The shoulder of a robot arm is a barrel that swings ±90° between two fixed cheeks. One part must close the opening in the far cheek and support the barrel's second bearing.

Interfaces, from the cheek's outer face inward:

- Cheek: 20 mm thick, bore 80 mm, four M3 threads on an 86 mm circle.
- Bearing: 75 x 95 x 10 mm, starting 22 mm in. Its outer ring sits in the barrel and may work loose when warm. It must not wander more than 1 mm toward the cheek.
- Only the inner ring, 81 mm across, may be touched.
- The turning drive and its leads reach 64 mm across inside the bearing.

In a crash the bearing carries up to 1.8 kN across the axis. The part has to come off by hand, without a puller. The maker builds 40 arms a year.

One turned piece of 6061 can be both cover and bearing journal, so the two diameters stay true to each other. It is turned in two chuckings, drilled and anodised.

The spigot is 79.97 mm in the cheek and steps down to 74.97 mm in the bearing. Both are slip fits, so the cap pulls out by hand. The step lies 21 mm in, 1 mm short of the bearing: that is the end play allowed. At 80 mm it is smaller than the 81 mm inner ring, so it never rubs on the turning one.

The bore is 71 mm, which gives the leads 3.5 mm all round and leaves a 2 mm wall under the bearing. That is enough. 1.8 kN over 75 x 10 mm presses on it with 2.4 MPa, and the bearing's steel ring and the spigot's 4.5 mm wall keep it round. As a tube that stands out from the step, with the load 6 mm along it, it is bent with 1.3 MPa and sheared with at most 7.8 MPa; 6061-T6 yields at about 240 MPa.

A collar 94 mm across and 6 mm thick takes four recessed M3 screws. The closed body outside is 78 mm across and ends 59 mm from the cheek.

The model, in build123d:

```python
"""Shoulder cap. Its spigot passes the far cheek and carries the barrel's second bearing, as a slip fit, so that the cap comes off; a step behind the inner ring keeps the bearing in. The cheek's outer face is z = 0, and z points outward, so depths into the cheek are negative."""

import math
from build123d import *

SLIP = 0.03
LEAD = 0.5  # lead-in chamfer
CLEAR = {2.5: 2.9, 3: 3.4, 4: 4.5, 5: 5.5, 6: 6.6, 8: 9}
COUNTERBORE = {3: 6, 4: 8, 5: 9.5, 6: 11}
CLEVIS_L = 212
CHEEK_T = 20
FAR_BEARING = (75, 95, 10)
FAR_SPIGOT, FAR_PLAY = 80, 1  # the shoulder cap's spigot in the far cheek, and the end play that its step leaves that bearing
BARREL_L = 158
CAP_D = 78
CAP_BORE = 71
SHOULDER_CAP_L = 59
SHOULDER_COLLAR, SHOULDER_CAP_PCD = (94, 6), 86
MOUNT_FACE = 12
DOWN = (Align.CENTER, Align.CENTER, Align.MAX)


def on_top(z, *points):
    return [Pos(x, y, z) for x, y in points]


def circle(pcd, count, start=0):
    turns = [math.radians(start + 360 * k / count) for k in range(count)]
    return [(pcd / 2 * math.cos(a), pcd / 2 * math.sin(a)) for a in turns]


def drilled(places, d, depth):
    with Locations(*places):
        Cylinder(d / 2, depth, align=DOWN, mode=Mode.SUBTRACT)


def counterbored(places, size, depth, head):
    drilled(places, CLEAR[size], depth)
    drilled(places, COUNTERBORE[size], head)


def half_section(*points):
    """The half section of a round piece, from corners (diameter, z) or (diameter, z, chamfer)."""
    with BuildSketch(Plane.XZ) as section:
        Polygon(*[(d / 2, z) for d, z, *_ in points], align=None)
        for d, z, *edge in points:
            if edge:
                chamfer(section.vertices().sort_by_distance((d / 2, z, 0))[0], edge[0])
    return section.sketch


SHOULDER_CAP_HOLES = circle(SHOULDER_CAP_PCD, 4, 45)
FAR_GAP = CLEVIS_L - 2 * CHEEK_T - MOUNT_FACE - BARREL_L

(d, t), spigot, seat = SHOULDER_COLLAR, FAR_SPIGOT - SLIP, FAR_BEARING[0] - SLIP
shoulder, tip = FAR_PLAY - CHEEK_T - FAR_GAP, -CHEEK_T - FAR_GAP - FAR_BEARING[2]
with BuildPart() as cap:
    revolve(half_section((CAP_BORE, tip, LEAD), (seat, tip, LEAD), (seat, shoulder), (spigot, shoulder, LEAD), (spigot, 0), (d, 0, 0.3), (d, t, LEAD), (CAP_D, t),
                         (CAP_D, SHOULDER_CAP_L, 1), (0, SHOULDER_CAP_L), (0, SHOULDER_CAP_L - 3), (CAP_BORE, SHOULDER_CAP_L - 3)), Axis.Z)
    counterbored(on_top(t, *SHOULDER_CAP_HOLES), 3, t, 3.2)

result = cap.part
```
